Water, methanol and acetonitrile may drip from racks, injectors and pumps. This part catches them and leads them to a drain.

- Datum: instrument centre, x right, y rear; z 0 is the steel base it lies on.
- Room: x ±400, y −300 to 102; between x −168 and 360 it may reach y 164, and must extend under the pumps there.
- A removable deck, x ±382, y −271 to 95, top at z 9, must drain inside it.
- Ten posts with 8 mm necks pass through, with 14 mm sealing washers: x −279.75/−18.75/242.25 at y −200/10, and x 190/296 at y 68/86.
- Drain spigot, 8.4 mm, at (353, −255).
- Assembled at 20 °C, used up to 40 °C.
- 300 a year.

Polypropylene bears all three liquids and can be welded to the drain spigot. A shallow pan of this size suits vacuum forming: one hollow tool serves 300 a year. Forming asks for draft and rounded corners, so the walls lean 4° and the outer floor edge has a 4 mm radius.

The pan is 782 mm wide, with a tongue running back to y 162.5 under the pumps. Its rim is 12 mm high, 3 mm above the deck, and surrounds the deck with at least 3.3 mm to spare, so drips off the deck's edge land inside.

On a level instrument the tray would catch liquid but not lead it to the drain: the floor is flat, and water can stand about 4 mm deep on PP before it spreads. The deck leaves no height for a sloped floor, so the whole instrument has to fall about 1 in 100 to the right and to the front. Its feet stand 768 mm apart across and 536 mm apart front to rear, so the base's designer is asked for packing of 8 mm at the front left foot, 5 mm at the rear right and 13 mm at the rear left, held between foot and base by longer studs. The floor's far corner, 742 mm to the left of the drain and 353 mm behind it, then lies 742 × 8/768 + 353 × 5/536 = 11 mm above it, and spills run down. Drops and puddles of water a few centimetres across cling, and in the corner past the drain, which lies 0.6 mm lower still, water can stay a few millimetres deep; both are wiped up with the deck off. Without the packing the tray doesn't drain.

PP grows far more than steel. The farthest post is 335 mm from the one at (−18.75, 10), and 20 K moves the sheet there by 335 × 0.000138 × 20 = 0.9 mm. That one post locates the tray in an 8.5 mm hole. The other nine holes are 10 mm and leave 1 mm all round the necks, under the washers.

The model, in FreeCAD:

```python
"""Drip tray."""

import math
import FreeCAD as App
import Part
from FreeCAD import Vector


def grid(us, vs):
    return [(u, v) for u in us for v in vs]


def row(first, pitch, count):
    return [first + k * pitch for k in range(count)]


DRAIN = (353, -255)  # the floor is flat: packing at the instrument's feet makes this corner the lowest
TRAY_HALF, TRAY_Y, TRAY_HEIGHT, TRAY_WALL, TRAY_RIM, TRAY_DRAFT = 391, (-279, 100.5), 12, 2, 1.7, 4
TONGUE_X, TONGUE_Y = (-165, 356), 162.5
RACK_PITCH, RACKS = 130.5, 5
MARK_XS = row(-345, RACK_PITCH, RACKS + 1)
RACK_XS = [x + RACK_PITCH / 2 for x in MARK_XS[:-1]]
DECK_SPACERS = grid(RACK_XS[::2], (-200, 10))
TRAY_ANCHOR, TRAY_HOLE, TRAY_SLIDE_HOLE = DECK_SPACERS[3], 8.5, 10  # one spacer locates the tray, which grows with warmth past the others
BRACKET_SCREWS = grid((190, 296), (68, 86))


def outline(z, *corners):
    """A closed wire at height z; each square corner (u, v, r) is rounded."""
    arcs = []
    for k, (u, v, radius) in enumerate(corners):
        corner = Vector(u, v, z)
        before = Vector(corners[k - 1][0], corners[k - 1][1], z) - corner
        after = Vector(*corners[(k + 1) % len(corners)][:2], z) - corner
        before.normalize()
        after.normalize()
        middle = corner + (before + after) * (radius * (1 - math.sqrt(0.5)))
        arcs.append((corner + before * radius, middle, corner + after * radius))
    edges = []
    for k, (start, middle, end) in enumerate(arcs):
        edges.append(Part.Arc(start, middle, end).toShape())
        edges.append(Part.LineSegment(end, arcs[(k + 1) % len(arcs)][0]).toShape())
    return Part.Wire(edges)


def hole(points, d, depth):
    """Cutters for holes through the floor, running past both its faces."""
    return [Part.makeCylinder(d / 2, depth + 2, Vector(u, v, -1)) for u, v in points]


def tray_section(inset, z):
    """The tray's outside at height z, or with an inset its inside."""
    (y0, y1), (x0, x1), lean = TRAY_Y, TONGUE_X, (TRAY_HEIGHT - z) * math.tan(math.radians(TRAY_DRAFT))
    e, out, nook = inset + lean, 7 - inset - lean, 3 + inset + lean
    return outline(z, (e - TRAY_HALF, y0 + e, out), (TRAY_HALF - e, y0 + e, out), (TRAY_HALF - e, y1 - e, out), (x1 - e, y1 - e, nook),
                   (x1 - e, TONGUE_Y - e, out), (x0 + e, TONGUE_Y - e, out), (x0 + e, y1 - e, nook), (e - TRAY_HALF, y1 - e, out))


def tray_form(inset, floor, top):
    """The tray's outside, or with an inset its inside, from floor to top."""
    form = Part.makeLoft([tray_section(inset, floor), tray_section(inset, top)], True, True)
    bottom = [e for e in form.Edges if all(abs(v.Z - floor) < 1e-4 for v in e.Vertexes)]
    return form.makeFillet(2 * TRAY_WALL - inset, bottom)


tray = tray_form(0, 0, TRAY_HEIGHT)
tray = tray.cut(tray_form(TRAY_RIM, TRAY_WALL, TRAY_HEIGHT + 1))
holes = hole([TRAY_ANCHOR, DRAIN], TRAY_HOLE, TRAY_WALL)
holes += hole([spot for spot in DECK_SPACERS + BRACKET_SCREWS if spot != TRAY_ANCHOR], TRAY_SLIDE_HOLE, TRAY_WALL)
tray = tray.cut(Part.makeCompound(holes))

result = tray
Part.show(result)
```
